Needed: the part that joins a gantry's beam stand to the slider below it. Datum: slider centre, x across and y along the travel, toward the rear.
- Slider: it bears only on two ears, 58 to 69 mm either side. These have M6 threads at x ±63.5, y ±62.5, and 6 mm dowel holes at x ±63.5, y 0. A fixed cover passes 3 mm below the ears' top.
- Stand: an upright 144 mm wide and 12 mm thick, centred at y 14, with M6 threads in its foot at x 0 and ±52 and 6 mm dowels at x ±64. The box behind it has M6 threads at x ±37, y 40, and x ±18, y 66.
- A cable-chain bracket hangs on the left edge by two M4 screws, at y -44 and 24.
- Load: 65 N m about the vertical.
- At assembly the beam is turned up to 2 mrad either way to square it, then locked.
- 150 a year.

The saddle is a plain plate, 144 × 150 × 10 mm, milled from 6061-T6. Screws come from both sides. Four go down into the slider's ears and seven go up into the stand. All heads are sunk 6.5 mm: the lower ones would otherwise hit the cover, which is only 3 mm away. That leaves 3.5 mm under each head.

For squaring, both dowel holes over the slider are reamed, but only one gets a dowel. The plate swings about it, and the 0.3 mm of play round the farthest screw, 141 mm away, allows about 2 mrad. After that the four screws hold by friction. They sit 89 mm from the centre, so 65 N m asks about 180 N of each, little for a tight M6.

The stand must not shift on the plate, so it has two dowels, one in a reamed hole and one in a slot that points at it. The 10 mm edge has room for the two M4 threads.

The model, in CadQuery:

```python
"""Saddle."""

import math
import cadquery as cq

PITCH = {3: 0.5, 4: 0.7, 5: 0.8, 6: 1}
CLEARANCE = {3: 3.4, 4: 4.5, 5: 5.5, 6: 6.6}  # ISO 273, medium
COUNTERBORE = {3: 6, 4: 8, 5: 9.5, 6: 11}
DOWEL_MOUTH = 0.3  # chamfer on dowel holes and slots
DOWEL_FLOAT, DOWEL_PLAY = 1, 0.02  # a dowel's room in its slot: each way along it, and across it (F8)


def dowel_pair(plate, size, first, second):
    """A reamed hole for the first dowel; for the second a slot that points at it, sets the angle and leaves their distance free."""
    angle = math.degrees(math.atan2(second[1] - first[1], second[0] - first[0]))
    width = size + DOWEL_PLAY
    x, y = second
    return (
        plate.copyWorkplane(TOP)
        .pushPoints([first])
        .cskHole(size, size + 2 * DOWEL_MOUTH, 90)
        .copyWorkplane(TOP)
        .pushPoints([second])
        .slot2D(2 * DOWEL_FLOAT + width, width, angle)
        .cutBlind(-PLATE_T)
        .edges(cq.selectors.BoxSelector((x - size, y - size, PLATE_T - 1), (x + size, y + size, PLATE_T + 1)))
        .chamfer(DOWEL_MOUTH)
    )


def both(size, about=0):
    return about - size, about + size


SLIDER_LENGTH = 150
SLIDER_HOLES = (62.5, 63.5)
PLATE_T, BRACKET_T = 10, 12
SADDLE_Y, BEAM_Y = 412, 420
SADDLE_W = 144
BRACKET_FEET = (-52, 0, 52)
BRACKET_DOWELS = both(64)
BRACKET_Y = BEAM_Y - SADDLE_Y + BRACKET_T / 2
GUSSET_X = 37
GUSSET_W = 40
BOX_Y, BACK_SCREWS = BEAM_Y + BRACKET_T, both(18)
BOX_SCREWS = [*[(x, GUSSET_W / 2) for x in both(GUSSET_X)], *[(x, GUSSET_W + BRACKET_T / 2) for x in BACK_SCREWS]]
EAR_SCREWS = [(x, y) for x in both(SLIDER_HOLES[0]) for y in both(SLIDER_HOLES[1])]
EAR_DOWELS = [(0, y) for y in both(SLIDER_HOLES[1])]
X_DRIVER_Y = 356
X_DRIVER_SCREWS = (12, 80)

TOP = cq.Workplane("XY", origin=(0, 0, PLATE_T))
BOTTOM = cq.Workplane(cq.Plane(origin=(0, 0, 0), xDir=(-1, 0, 0), normal=(0, 0, -1)))

saddle = (
    cq.Workplane("XY")
    .rect(SADDLE_W, SLIDER_LENGTH)
    .extrude(PLATE_T)
    .edges("|Z")
    .fillet(2)
)

# slider
saddle = (
    saddle.copyWorkplane(TOP)
    .pushPoints([(y, x) for x, y in EAR_SCREWS])
    .cboreHole(CLEARANCE[6], COUNTERBORE[6], 6.5)
)

# bracket and box
saddle = (
    saddle.copyWorkplane(BOTTOM)
    .pushPoints([(x, BRACKET_Y) for x in BRACKET_FEET] + [(x, BOX_Y - SADDLE_Y + y) for x, y in BOX_SCREWS])
    .cboreHole(CLEARANCE[6], COUNTERBORE[6], 6.5)
)

# chain bracket
size, depth = 4, 10
drill_d, drill_depth = size - PITCH[size], depth + 3 * PITCH[size]
for y in X_DRIVER_SCREWS:
    tapped = (
        cq.Workplane("XY", origin=(-SADDLE_W / 2, X_DRIVER_Y + y - SADDLE_Y, PLATE_T / 2))
        .polyline([
            (0, 0), (0, size / 2), (depth, size / 2), (depth, drill_d / 2),
            (drill_depth, drill_d / 2), (drill_depth + 0.3 * drill_d, 0),
        ])
        .close()
        .revolve(360, (0, 0, 0), (1, 0, 0))
    )
    saddle = saddle.cut(tapped)

# dowels
saddle = (
    saddle.copyWorkplane(BOTTOM)
    .pushPoints([(y, x) for x, y in EAR_DOWELS])
    .cskHole(6, 6 + 2 * DOWEL_MOUTH, 90)
)

# bracket dowel
saddle = dowel_pair(saddle, 6, *[(x, BRACKET_Y) for x in BRACKET_DOWELS])

result = saddle
```
